On a small ride-on, something must stop the child sliding off the rear of the seat. Datum: the middle of this part's base on the seat's top; x sideways, heights along the lean, in mm.

- Seat: flat, 143 wide here, ending 32 behind the datum. This part leans back 10 degrees from upright.
- From below, along the lean, come two M4 screws at x = ±25.5, reaching 31 into this part, and two 8 mm dowels at x = ±40, reaching 21.
- Load: 200 N rearward at the top edge.
- The child's back rests on the front face, so nothing hard may show there.
- Seat and backrest ship joined, and the pair must lie in a carton 100 deep. The seat takes 15 of that.
- Indoor use, with wet hands and mouths.
- 30,000 are needed each year.

A low support keeps the lever short. This one is a segment of a circle, 118 mm wide and 46.5 mm high, in 18 mm plywood. The base is cut at 10 degrees, so the board leans while sitting flat on the seat.

A 200 N push at the top gives 200 x 46.5 = 9.3 Nm. The board pivots on its rear lower edge, 9 mm from the fixings, so they must hold about 1,030 N together. Two glued dowels could do that alone: the seat holds only 14 mm of each, so the glue there carries 1,030 / (2 x π x 8 x 14) = 1.5 MPa. The screws share it.

Threads cut in the plywood's edge would be weak. Each screw therefore meets a barrel nut in an 8.2 mm cross hole, 23 mm above the base. These holes are drilled from the rear and stop 4 mm short of the front face, which stays smooth.

The strip is sawn with its bevel, then routed and drilled in a jig. The curved edges are rounded 1.5 mm, and paint covers it.

The model, in FreeCAD:

```python
"""Backrest. y up from the middle of its bevelled base, z to the rear."""

from math import radians, tan
import FreeCAD as App
import Part
from FreeCAD import Vector

DRAFT = 1
BACK_W, BACK_H, BACK_LEAN, BACK_EDGE = 118, 46.5, 10, 1.5
BACK_NUTS_X, BACK_NUT_H = (-25.5, 25.5), 23
BACK_T = 18
BACK_HOLE_DEPTH = 33
BACK_DOWELS_X, BACK_DOWEL_HOLE = (-40, 40), 22
BACK_DOWEL_D = 8
GLUE_PLAY = 0.1
BACK_NUT_D = 8
NUT_PLAY = 0.2
BACK_NUT_L = 10
M4_NUT_HOLE = 5
DRILL_POINT = 118
BACK_NUT_DEPTH = (BACK_T + BACK_NUT_L) / 2
BACK_R = (BACK_W**2 / 4 + BACK_H**2) / (2 * BACK_H)


def lean(height, angle=DRAFT):
    return height * tan(radians(angle))


def drilled(d, depth):
    """What a twist drill takes out above y = 0."""
    up = Vector(0, 1, 0)
    shank = Part.makeCylinder(d / 2, depth, Vector(0, 0, 0), up)
    point = Part.makeCone(d / 2, 0, lean(d / 2, 90 - DRILL_POINT / 2), Vector(0, depth, 0), up)
    return shank.fuse(point)


# all that lies under the bevelled base
below = Part.Face(Part.makePolygon([
    Vector(BACK_W, lean(BACK_T, BACK_LEAN), BACK_T),
    Vector(BACK_W, -lean(BACK_T, BACK_LEAN), -BACK_T),
    Vector(BACK_W, -2 * BACK_R, -BACK_T),
    Vector(BACK_W, -2 * BACK_R, BACK_T),
    Vector(BACK_W, lean(BACK_T, BACK_LEAN), BACK_T),
])).extrude(Vector(-2 * BACK_W, 0, 0))

back = Part.makeCylinder(BACK_R, BACK_T, Vector(0, BACK_H - BACK_R, -BACK_T / 2))
rims = [e for e in back.Edges if isinstance(e.Curve, Part.Circle)]
back = back.makeFillet(BACK_EDGE, rims).cut(below)
for x in BACK_NUTS_X:
    back = back.cut(Part.makeCylinder(
        (BACK_NUT_D + NUT_PLAY) / 2,
        BACK_NUT_DEPTH,
        Vector(x, BACK_NUT_H, BACK_T / 2),
        Vector(0, 0, -1),
    ))
for x in BACK_NUTS_X:
    back = back.cut(drilled(M4_NUT_HOLE, BACK_HOLE_DEPTH + 1).translated(Vector(x, -1, 0)))
for x in BACK_DOWELS_X:
    back = back.cut(drilled(BACK_DOWEL_D + GLUE_PLAY, BACK_DOWEL_HOLE + 1).translated(Vector(x, -1, 0)))

result = back
Part.show(result)
```
